Inside the base of a robot arm a braided harness loops round the first drive. It rolls up and down as the arm swings ±165°. Its moving end must be tied to the turning plate above. Datum: the swing axis at the plate's underside, with depth measured downward.

- Fixing: two M3 threads, 7.5 mm deep, at a radius of 66.5 mm, 8 mm apart along the circle.
- The bundle, about 14 mm thick, runs along the circle at a radius of 67 mm and a depth of 38 mm. An ordinary cable tie holds it.
- Fixed walls stand at radii of 54 and 84 mm, and the bracket passes between them all the way round.
- The harness pulls with about 20 N in any direction.
- No edge may cut the braid. Dry and closed in.
- 3,000 a year.

The tie point hangs 38 mm below the screws, so the bracket is an angle: a 14 mm foot under the plate and a 49 mm leg down behind the bundle. The foot points toward the axis, so the heel sits at a radius of 76 mm and clears the outer wall by about 7.5 mm.

The pull bends the leg at the heel: 20 × 38 = 760 N mm on a section of 16 × 2 mm gives about 71 MPa. S235 carries that with room for a snatch, while 1 mm sheet would reach its yield point.

Two slots of 6 × 2 mm, 7.5 mm above and below the bundle's middle, take the tie so that it pulls the bundle flat against the leg. The holes are 9.5 mm from the heel, which keeps the screw heads off the bend.

Laser cutting and one bend need no special tool. Tumbling takes the edges off for the braid, and zinc follows.

The part in OpenSCAD (millimetres):

```openscad
/*
Long cable bracket, drawn upside down.

The origin is the heel, on the plate's underside and 76 mm from the swing axis; x runs along the foot toward that axis, and z down the leg.
*/

$fn = 96;

CLEAR_3 = 3.4;
BRACKET_T = 2;
BRACKET_W = 16;
BRACKET_FOOT = 14;
BRACKET_HOLE = 9.5;
BRACKET_PITCH = 8;
LONG_BRACKET = 38;
TIE_SLOT = 7.5;

height = LONG_BRACKET;
top = height + TIE_SLOT + 3.5;

function arc(centre, r, a0, a1, steps = 24) =
    [for (i = [0:steps]) let (a = a0 + (a1 - a0) * i / steps)
        centre + r * [cos(a), sin(a)]];

// A bent strip, drawn in x and z; the bend has an inner radius of t.
module folded(leg, foot, width, t) {
    bend = [2 * t, 2 * t];
    rotate([90, 0, 0])
        linear_extrude(width, center = true)
            polygon(concat(
                [[0, leg]],
                arc(bend, 2 * t, 180, 270),
                [[foot, 0], [foot, t]],
                arc(bend, t, 270, 180),
                [[t, leg]]
            ));
}

module slot(length, width) {
    hull()
        for (s = [1, -1])
            translate([s * (length - width) / 2, 0])
                circle(d = width);
}

difference() {
    folded(top, BRACKET_FOOT, BRACKET_W, BRACKET_T);

    for (s = [1, -1]) {
        translate([0, 0, height + s * TIE_SLOT])
            rotate([90, 0, 90])
                linear_extrude(6, center = true)
                    slot(6, 2);

        translate([BRACKET_HOLE, s * BRACKET_PITCH / 2, 0])
            cylinder(d = CLEAR_3, h = 6, center = true);
    }
}
```
